A small motor drives a propeller through one pair of gears; this is the driving one. Heights count from the lower face of the large gear.

- Large gear: acetal, 60 teeth, module 0.5, 20°, profile shift -0.3, 2.5 mm wide, 17.5 mm from the motor's axis. In use it can drop by 0.4 mm.
- Reduction 6 to 1.
- Motor shaft: plain steel, 1.5 mm, ending at -0.6. There is no flat or key.
- The motor is fitted with this part already on it, through a 7 mm hole in a floor whose underside is at +4.5.
- Up to 36,000 rpm and 3.7 mN m, dry, outdoors, with some dust.
- Six to a craft, 180,000 a year.

Ten teeth follow from the ratio. So few would be badly undercut, so the profile is shifted outward by 0.3 of the module. The large gear's opposite shift keeps the centres at 17.5 mm. The outside diameter becomes 6.3 mm, which passes the 7 mm hole.

Brass runs well dry against acetal, cuts fast and holds a press fit. The blank is turned and bored from bar, then the teeth are hobbed on that bore so that they run true at 36,000 rpm.

The bore is 1.48 mm, so the plain shaft is held by 0.02 mm of interference. The brass between bore and tooth roots is about 1.3 mm thick. A 90° countersink leads the shaft in.

The width is 3.4 mm, from -0.6 to +2.8. The large gear therefore stays in full mesh when it drops by 0.4 mm, and no step wears into its teeth.

The model, in CadQuery:

```python
"""Pinion. Here z = 0 is its own lower face, which is at -0.6 in the brief's heights."""

import math
import cadquery as cq

MODULE = 0.5
PINION_TEETH = 10
SHIFT = 0.3
PINION_BACKLASH = 0.04
PINION_W = 3.4
PINION_BORE = 1.48
PINION_LEAD = 0.3


def polar(r, angle):
    return r * math.cos(math.radians(angle)), r * math.sin(math.radians(angle))


def toothed(teeth, shift, backlash):
    """The outline of a spur gear, with a tooth on +x."""
    pressure, pitch_r = math.radians(20), MODULE * teeth / 2
    base, tip, root = pitch_r * math.cos(pressure), pitch_r + MODULE * (1 + shift), pitch_r - MODULE * (1.25 - shift)
    thickness = MODULE * (math.pi / 2 + 2 * shift * math.tan(pressure)) - backlash

    def half(r):
        roll = math.acos(min(base / r, 1))
        return math.degrees(thickness / (2 * pitch_r) + math.tan(pressure) - pressure - math.tan(roll) + roll)

    start = max(base, root)
    mid = (start + tip) / 2
    outline = cq.Workplane("XY").moveTo(*polar(root, half(root) - 360 / teeth))
    for k in range(teeth):
        middle = 360 * k / teeth
        outline = outline.lineTo(*polar(root, middle - half(root)))
        if start > root:
            outline = outline.lineTo(*polar(start, middle - half(start)))
        outline = (
            outline.threePointArc(polar(mid, middle - half(mid)), polar(tip, middle - half(tip)))
            .lineTo(*polar(tip, middle + half(tip)))
            .threePointArc(polar(mid, middle + half(mid)), polar(start, middle + half(start)))
        )
        if start > root:
            outline = outline.lineTo(*polar(root, middle + half(root)))
    return outline.close()


result = (
    toothed(PINION_TEETH, SHIFT, PINION_BACKLASH)
    .extrude(PINION_W)
    .faces(">Z")
    .workplane(origin=(0, 0, PINION_W))
    .cskHole(PINION_BORE, PINION_BORE + 2 * PINION_LEAD, 90)
)
```
